At each end of a servo motor's rotor, a disc holds the sheet pack in place lengthwise, covers the magnets' ends and offers metal that can be removed for balancing. The shaft seat measures 36.04 mm in diameter. A parallel key, 10 mm wide, stands up to 21 mm from the axis and runs under pack and discs. The magnets end about 0.25 mm from the disc, between 32 and 40 mm radius, and the stator's bore begins at 41 mm. Their field must not be short-circuited through the disc. The rotor runs at 2,000 rpm and reaches about 105 °C. Packs vary slightly in length, so the disc's position on the shaft must not depend on a groove. 4,000 a year are needed.

A steel disc so close to the magnets' ends would lead their field from pole to pole, so the metal has to be non-magnetic. Brass C360 is that, and it is denser than aluminium, so a small cut removes more unbalance. It also turns quickly from hollow bar.

The disc is 80 mm across, level with the magnets, which leaves 1 mm to the stator. It is 6 mm thick.

A press fit lets it stop wherever the pack ends. The bore is 35.97 mm, 0.07 mm under the seat. Brass grows more than steel: over 85 K at 36 mm that costs about 0.03 mm, so some 0.04 mm of grip remains when hot. A keyway 10.1 mm wide is broached out to 21.3 mm from the axis and clears the key's top by 0.3 mm. All round edges have 0.5 mm chamfers, which also start the disc on the shaft.

The model, in build123d:

```python
"""Balance disc. The rear one is pressed up to the pack, however long that is. Hot brass loses 0.03 of its press."""

from build123d import *

LEAD_IN = 0.5
CORE_SEAT = 36
DISC_THICK, CORE_FIT, DISC_FIT = 6, 0.04, 0.07
KEY = (90, 10, 8)
HUB_KEY_DEEP = 3.3
HUB_KEYWAY = KEY[1] + 0.1
MAGNET_OUTER = 80


def ring(bore, outer, long, edge=0):
    with BuildPart() as part:
        with BuildSketch():
            Circle(outer / 2)
            Circle(bore / 2, mode=Mode.SUBTRACT)
        extrude(amount=long)
        if edge:
            chamfer(part.edges().filter_by(GeomType.CIRCLE), edge)
    return part.part


DISC_BORE = CORE_SEAT + CORE_FIT - DISC_FIT

with BuildPart() as disc:
    add(ring(DISC_BORE, MAGNET_OUTER, DISC_THICK, LEAD_IN))
    Box(CORE_SEAT / 2 + HUB_KEY_DEEP, HUB_KEYWAY, DISC_THICK, align=(Align.MIN, Align.CENTER, Align.MIN), mode=Mode.SUBTRACT)

result = disc.part
```
